Two lifting arms hang from a bar behind the wearer's shoulders. Design that bar. Dimensions are from its centre.

- Front, middle: bolted to the spine by four M6 screws at ±35 across and ±20 high. They come from the rear through 11.8 mm sleeves, which must bear on the bar's front side.
- Braces: one M8 screw each at ±76, 2 mm low, with the same sleeves.
- Arm mounts on the front: feet from 187 to 242 mm out on each side, 61 mm high. Each has M6 screws at 195 and 223, and 6 mm dowels at 209, all at ±11 high. They end in a threaded block, 60 × 65.7 × 15.8 mm, that slides in from the bar's end.
- Stop button under the right end: two M4 screws, at 190 and 236, which end in that side's threaded block.

Each arm carries 120 N up to 970 mm from its hinge, which stands 231 mm out and 46 mm ahead of the bar's centre. The arm itself weighs about 50 N, centred some 500 mm from the hinge when stretched out. The arm may point sideways or forward. The wearer carries it all. Ten a year.

An arm pointing forward twists the bar with 120 N × 1.016 m + 50 N × 0.546 m = 149 Nm, so the section must be closed. A 70 × 20 mm box with 2 mm walls sees 149,000 / (2 × 1,224 × 2) = 30 MPa. An arm pointing sideways bends it with 175 Nm at the spine's screws, about 39 MPa with the holes taken out.

The 70 mm height backs the whole 61 mm mount, and the 16 × 66 mm inside takes the threaded blocks. A length of 484 mm ends flush with the mounts. Sawn 6061 section needs no welding, and only drilling from three sides.

The holes differ front to rear. Behind, they are 12 mm, so the sleeves pass the rear wall and rest on the front one; tightening then can't crush the box. In front they only clear the M6 and M8 screws. The arm mounts' holes go through the front wall alone. Two 4.5 mm holes underneath, at the right end, take the stop button.

CAD program (build123d, mm):

```python
"""Crossbar."""

from build123d import *

CROSSBAR_Z = 1380
CROSSBAR = (484, 20, 70)
CROSSBAR_WALL = 2
ROOT_X = 231
ROOT_SCREWS = [(x, z) for x in (-8, -36) for z in (-11, 11)]  # arm mount: four M6 and two 6 mm dowels
ROOT_DOWELS = [(-22, z) for z in (-11, 11)]
HOLE_ROW = 35
CLAMP_Z = (1360, 1400)
STOP_BUTTON_X = 213
STOP_TABS = 23
ANCHOR_X = 76
ANCHOR_Z = 1378
CLEAR = {3: 3.4, 4: 4.5, 5: 5.5, 6: 6.6, 8: 8.5}
DOWN = (Align.CENTER, Align.CENTER, Align.MAX)
CUT = Mode.SUBTRACT


def face_at(x, y, z, looking):
    """A place on a face that looks that way: the holes below go into it."""
    return Plane((x, y, z), z_dir=looking).location


def drill(d, depth, lead=0):
    Cylinder(d / 2, depth, align=DOWN, mode=CUT)
    if lead:
        Cone(d / 2, d / 2 + lead, lead, align=DOWN, mode=CUT)


length, deep, high = CROSSBAR
with BuildPart() as part:
    Box(length, deep, high)
    Box(length, deep - 2 * CROSSBAR_WALL, high - 2 * CROSSBAR_WALL, mode=CUT)
    for side in (-1, 1):
        for x, z, d in [*[(HOLE_ROW, z, CLEAR[6]) for z in CLAMP_Z], (ANCHOR_X, ANCHOR_Z, CLEAR[8])]:
            with Locations(face_at(side * x, -deep / 2, z - CROSSBAR_Z, (0, -1, 0))):
                drill(12, CROSSBAR_WALL)
                drill(d, deep)
        for d, points in ((CLEAR[6], ROOT_SCREWS), (6, ROOT_DOWELS)):
            with Locations([face_at(side * (ROOT_X + x), deep / 2, z, (0, 1, 0)) for x, z in points]):
                drill(d, CROSSBAR_WALL)
        with Locations(face_at(STOP_BUTTON_X + side * STOP_TABS, 0, -high / 2, (0, 0, -1))):
            drill(CLEAR[4], CROSSBAR_WALL)

result = part.part
```
